This is the upright post of an outdoor instrument tripod. It carries a sun tracker on top and three equipment boxes on its side, and hides their cables. Heights are from its foot.

- A plate with a 20 mm drain hole is welded under the foot.
- A leg collar (547 to 555 mm) and a top plate (978 to 983 mm), both bored 70.4 mm, are welded round it.
- Box clamps for 70 mm diameter sit at 202, 706 and 780 mm, facing 0°, −32° and 148°. A 16 mm cable bush enters at the middle of each.
- A plug and cable hang in the top and need a clear bore of 58 mm.
- Rain on the top plate must not run in. The tracker may come down to 987 mm.
- Gust load: 110 N sideways at 1,200 mm, and 90 N at 743 mm.
- 200 a year, outdoors for many years.

Plates and clamps fix the outside at 70 mm, so the free choices are wall, length and material. I take S235 tube with a 2 mm wall. It welds readily to the plates and leaves a 66 mm bore.

At the collar's top the gust gives 110 × 0.645 + 90 × 0.188 = 88 Nm. With a section modulus of 7,060 mm³ that is 12 MPa. A thinner wall would carry it too; 2 mm is kept for the welds to thick plates.

The tube is sawn to 986 mm. It stands 3 mm proud of the top plate as a dam against rain, and stays 1 mm below the tracker's lowest position. Three 16 mm holes, each through one wall only, take the cable bushes.

After welding, the mast is hot-dip galvanised inside and out and then powder-coated. The open top and the foot plate's drain let the zinc through.

The model, in CadQuery:

```python
"""Mast. Its foot is on z = 0, and stands HUB_Z above the ground; MAST_PLATE_Z and the heights in BOXES are from the ground."""

import cadquery as cq

MAST_D, MAST_WALL = 70, 2
HUB_Z = 225
MAST_PLATE_Z = 1208
MAST_DAM = 3  # the mast stands above its plate, and keeps the plate's rain out
MAST_L = MAST_PLATE_Z + MAST_DAM - HUB_Z
BOXES = {"power": (0, 427), "logger": (-32, 931), "modem": (148, 1005)}  # facing, height of the middle
BUSH_D = 16

mast = cq.Workplane("XY").circle(MAST_D / 2).circle(MAST_D / 2 - MAST_WALL).extrude(MAST_L)
for angle, z in BOXES.values():
    hole = (
        cq.Workplane("YZ", origin=(MAST_D / 2, 0, z - HUB_Z))
        .circle(BUSH_D / 2)
        .extrude(-3 * MAST_WALL)
        .rotate((0, 0, 0), (0, 0, 1), angle)
    )
    mast = mast.cut(hole)

result = mast
```
